- Carries one of two series coils in a 230 V pump motor: 3,000 turns of 0.1 mm enamelled wire, at 115 V.
- Datum: the middle of the coil on its core leg, x along the leg toward the yoke.
- The leg is 8 mm wide and nominally 20 mm tall; coat and burrs on its sheets can add 1 mm. Near its open end a dimple on the top sheet stands 0.25 mm higher still. The bobbin slides on from the leg's open end.
- The yoke's face is at x 7.0. A round well, 20.2 mm across, stands at x −16.9, y −11.5; its roof is at z 14.4.
- The second coil's centre is at y −23. The housing's floor is at z −16.7, the resin's surface at +18.7.
- Two terminal pins, 1 mm thick, 7 mm long and knurled at the foot, take the wire's ends and the soldered leads.
- A cut-out, 5.4 mm wide and 2.4 mm thick, opens at 80 °C. It lies along x in the valley between both coils' rounded flanges, its underside at z 14.2. All is potted.
- 300,000 a year.

Soldering at the pins and a warm motor call for a stiff, heat-resistant plastic: flame-retardant PBT with 30 % glass, injection moulded.

The bore is 8.4 × 21.5 mm. That takes the leg with its coat and burrs, 21 mm, and the dimple on top of them, 21.25 mm in all, with 0.25 mm to spare. A bore 21.2 mm tall would take the coat and burrs but catch on the dimple, by 0.05 mm. The bore flares over the last 0.8 mm at the yoke's end, which meets the leg first. The tube's walls are about 0.9 to 1.1 mm.

The flanges are 22 mm wide, so 1 mm stays between the two coils, and 33.4 mm tall. The winding space is about 4.85 mm deep and 11 mm long, or 53 mm². The copper fills 3,000 × 0.0079 = 24 mm² of it, which leaves room for enamel and loose layers.

A block on the open end holds both pins 4.4 mm apart, in holes 0.01 mm under their size. Moulding scatters by more than that, so it is the knurl at their foot that bites and holds them. The block sits high on the flange and clears the well; the pins' tips pass about 0.2 mm over the edge of its roof. A 1 mm slot leads the winding's start out.

CAD program (FreeCAD, mm):

```python
"""Bobbin. Along X about its middle."""

import math
import FreeCAD as App
import Part
from FreeCAD import Vector

WALL = 1.8
DRAFT = 0.55
HEAD_Z = 230
MOTOR_Z, SHEET, SHEETS = 248.5, 0.5, 40
LEG_W = 8
BOBBIN_L, BOBBIN_T, FLANGE_W, FLANGE_CORNER, STACK_PLAY = 13.4, 1.2, 22, 7, 1.5
TERMINAL_R = 0.5
TERMINAL_Y = 2.2
TERMINAL_Z = 15.1
BLOCK_L = 2.5
STACK = SHEET * SHEETS
FLANGE_H = 2 * (MOTOR_Z - HEAD_Z - WALL)
TUBE_W, TUBE_H = LEG_W + 2 * BOBBIN_T, STACK + STACK_PLAY + 2 * BOBBIN_T - 0.2


def lean(height, angle=DRAFT):
    """What a drafted wall leans over that height."""
    return height * math.tan(math.radians(angle))


def drafted_face(thickness, width, across):
    """Thickest at y = 0, narrowing towards both ends of its width along Y."""
    middle, y = thickness / 2, width / 2
    end = middle - lean(y)
    outline = [(middle, 0), (end, y), (-end, y), (-middle, 0), (-end, -y), (end, -y)]
    points = [across * a + Vector(0, b, 0) for a, b in outline]
    return Part.Face(Part.makePolygon(points + points[:1]))


def bore_section(x, width, height):
    y, z = width / 2, height / 2
    return Part.makePolygon(
        [
            Vector(x, -y, -z),
            Vector(x, y, -z),
            Vector(x, y, z),
            Vector(x, -y, z),
            Vector(x, -y, -z),
        ]
    )


def bobbin_bore():
    """With room for the sheets' coat, burr and top dimple, and a lead-in at the end that goes over the leg first."""
    width, height = LEG_W + 0.4, STACK + STACK_PLAY
    wider = 2 * lean(BOBBIN_L)
    sections = [
        bore_section(-BOBBIN_L / 2, width, height),
        bore_section(BOBBIN_L / 2 - 0.8, width + wider, height + wider),
        bore_section(BOBBIN_L / 2, width + 1, height + 1),
    ]
    return Part.makeLoft(sections, True, True)


flange_outline = Part.makeBox(
    2 * BOBBIN_L, FLANGE_W, FLANGE_H, Vector(-BOBBIN_L, -FLANGE_W / 2, -FLANGE_H / 2)
)
flange_outline = flange_outline.makeFillet(
    FLANGE_CORNER,
    [e for e in flange_outline.Edges if abs(e.tangentAt(e.FirstParameter).x) > 0.99],
)
flange = drafted_face(BOBBIN_T, FLANGE_W, Vector(1, 0, 0)).extrude(
    Vector(0, 0, FLANGE_H + 1)
)
flanges = [
    flange.translated(Vector(x, 0, -(FLANGE_H + 1) / 2)).common(flange_outline)
    for x in (-(BOBBIN_L - BOBBIN_T) / 2, (BOBBIN_L - BOBBIN_T) / 2)
]
tube = (
    drafted_face(TUBE_H, TUBE_W, Vector(0, 0, 1))
    .extrude(Vector(BOBBIN_L - BOBBIN_T, 0, 0))
    .translated(Vector(-(BOBBIN_L - BOBBIN_T) / 2, 0, 0))
)

# block for the terminal pins
block = Part.makeBox(
    BLOCK_L + 0.5,
    2 * TERMINAL_Y + 3,
    2.8,
    Vector(-BOBBIN_L / 2 - BLOCK_L, -TERMINAL_Y - 1.5, TERMINAL_Z - 1.4),
)
terminals = [
    Part.makeCylinder(
        TERMINAL_R - 0.005,
        BLOCK_L + 1,
        Vector(0.3 - BOBBIN_L / 2, y, TERMINAL_Z),
        Vector(-1, 0, 0),
    )
    for y in (TERMINAL_Y, -TERMINAL_Y)
]

# slot for the winding's start
slot = Part.makeBox(
    3 * BOBBIN_T,
    FLANGE_W,
    1,
    Vector(-BOBBIN_L / 2 - 1.5 * BOBBIN_T, TUBE_W / 2, TUBE_H / 2),
)

result = tube.multiFuse(flanges).cut(bobbin_bore()).fuse(block)
for tool in terminals + [slot]:
    result = result.cut(tool)
Part.show(result)
```
